Front frame of the lid of a watch display box. One clear pane, bent at a right angle, runs down behind this frame and back under the top frame.

Datum: x from the centre, heights from the case's underside, depths from the frame's outer face.

- Side panels take the ends at x = ±166.
- The top panel laps over the upper end at height 196. From height 191 up, only the first 6 mm of depth is free.
- The base meets it on a plane at height 48.0 on the outer face, rising 30° to the rear.
- The pane is 3 mm thick and 300 mm wide, with its lower edge at height 83 and its outer face at depth 6. It enters both frames in one diagonal move and needs 3 mm of room past its edges.
- A flat lining covers frame and pane edge together.
- Clear view: at least 280 mm wide, from height 95 upwards.
- 20,000 a year, gloss finish.

The pane's outer face lies at 6 mm and the pane is 3 mm thick. A 9 mm MDF panel therefore brings frame and pane flush inside, and the lining can lie flat over both.

The strip is sawn 332 mm long with the 30° bevel on its lower edge, then routed. The opening is 284 mm wide and runs from height 91 out through the top, so no rail crosses the pane's bend. That leaves two posts of 24 mm and a lower rail 43 mm high.

Behind the opening a recess 3 mm deep and 11.5 mm wide takes the pane: 8 mm of lap for glue and 3.5 mm to move it in. The posts keep their full thickness over the outer 12.5 mm. Inside corners have the cutter's 3.5 mm radius. The opening's outer edges are rounded 4 mm, which helps the lacquer to hold. Above height 191 the panel is thinned to 6 mm for the top.

CAD program (FreeCAD, mm):

```python
"""Lid front."""

from math import cos, radians, sin, tan
import FreeCAD as App
import Part
from FreeCAD import Vector

W, D, H = 340, 180, 200
WALL = 9
ROUND = 4  # radius of the opening's outer edges, and the lip of the side and top panels that covers this panel's edges
SPAN = W - 2 * ROUND  # length of the panels between the sides
SEAM_ANGLE, SEAM_BREAK = 30, 0.7  # the seam runs through the middle of the sides
OPEN_W = 284
SILL = 91
OPEN_R = 3.5  # the router leaves round inside corners
PANE = 3
PANE_LAP = 8
LIP = WALL - PANE
RECESS = PANE_LAP + PANE + 0.5  # width of the window's recess, with room to slide the window in


def seam(y):
    """Height of the seam between base and lid."""
    return H / 2 + (y - D / 2) * tan(radians(SEAM_ANGLE))


def strip(thickness, height, slope, far):
    """Section of a front or back panel: from the bevel at the seam to the square edge at far."""
    a, away = radians(slope), SEAM_BREAK if far > height else -SEAM_BREAK
    return [
        (far, 0),
        (height + away, 0),
        (height + SEAM_BREAK * sin(a), -SEAM_BREAK * cos(a)),
        (height + thickness * tan(a), -thickness),
        (far, -thickness),
    ]


def routed(width, bottom, top, depth):
    """Pocket of height H from bottom up, centred on x, with round corners."""
    box = Part.makeBox(width, H, depth, Vector(-width / 2, bottom, top - depth))
    corners = [e for e in box.Edges if e.BoundBox.ZLength > depth / 2]
    return box.makeFillet(OPEN_R, corners)


LID_FRONT = strip(WALL, seam(0), SEAM_ANGLE, H - ROUND)

opening = routed(OPEN_W, SILL, 0, WALL)

# recess for the window and rebate for the top
recess = routed(OPEN_W + 2 * RECESS, SILL - RECESS, -LIP, PANE)
rebate = Part.makeBox(W, WALL, PANE, Vector(-W / 2, H - WALL, -WALL))

points = [Vector(-SPAN / 2, y, z) for y, z in LID_FRONT]
section = Part.Face(Part.makePolygon(points + points[:1]))
front = section.extrude(Vector(SPAN, 0, 0)).cut(opening)

# outer edges of the opening
rim = []
for edge in front.Edges:
    c = edge.CenterOfMass
    if abs(c.x) < OPEN_W / 2 + 0.1 and c.y > SILL - 1 and c.z > -0.1:
        rim.append(edge)

front = front.makeFillet(ROUND, rim)
front = front.cut(recess).cut(rebate).removeSplitter()

result = front
Part.show(result)
```
